- Shuts the large opening on the front or rear of a valve's drive housing and keeps fingers and dirt away from moving parts.
- Housing: a recess of 178.4 x 207.4 mm with 8.2 mm corners, 1 mm deep. From its centre, M4 threads lie at ±82 across and ±96 up, each with a 6.2 mm countersink in the recess's floor.
- Outside: a vacuum chamber's face, 0.5 mm above the housing's surface.
- Inside: switches lie 0.3 mm below the recess's floor, and two screw heads are flush with it.
- Load: handling only. Dry clean-room air, 50 °C.
- Both sides use the same piece: 800 a year.

With half a millimetre free outside a 1 mm recess and less inside, the cover can only be a flat sheet that fills it. It is 5052-H32 aluminium, 1 mm thick, laser-cut to 178 x 207 mm with 8 mm corners. That leaves 0.2 mm of play all round and a surface flush with the housing.

Raised screw heads would foul the chamber, so four countersunk M4 screws hold it. A full countersink would cut through such thin sheet to a sharp edge. The holes are therefore opened to 6.2 mm, and the 7.5 mm countersink stops 0.35 mm above the back. The rest of each head sinks into the housing's own countersink. The heads stand about 0.25 mm proud, still clear of the chamber.

The hole pattern is symmetrical, so one piece serves front and rear.

CAD program (FreeCAD, mm):

```python
"""Cover."""

import FreeCAD as App
import Part
from FreeCAD import Vector

COVER_W = 178
COVER_H = 207
COVER_T = 1
COVER_R = 8
COVER_SCREWS = [(x, z) for x in (-82, 82) for z in (-96, 96)]
COVER_SINK = 7.5
COVER_HOLE = 6.2


def holes(places, d, depth):
    return [Part.makeCylinder(d / 2, depth, p - Vector(0, 0, depth)) for p in places]


def countersinks(places, d):
    depth = d / 2 - 1
    return [Part.makeCone(1, d / 2, depth, p - Vector(0, 0, depth)) for p in places]


cover = Part.makeBox(COVER_W, COVER_H, COVER_T, Vector(-COVER_W / 2, -COVER_H / 2, 0))
corners = [e for e in cover.Edges if abs(e.BoundBox.ZLength - COVER_T) < 0.01]
cover = cover.makeFillet(COVER_R, corners)

screws = [Vector(x, y, COVER_T) for x, y in COVER_SCREWS]
cover = cover.cut(holes(screws, COVER_HOLE, COVER_T))
cover = cover.cut(countersinks(screws, COVER_SINK))

result = cover
Part.show(result)
```
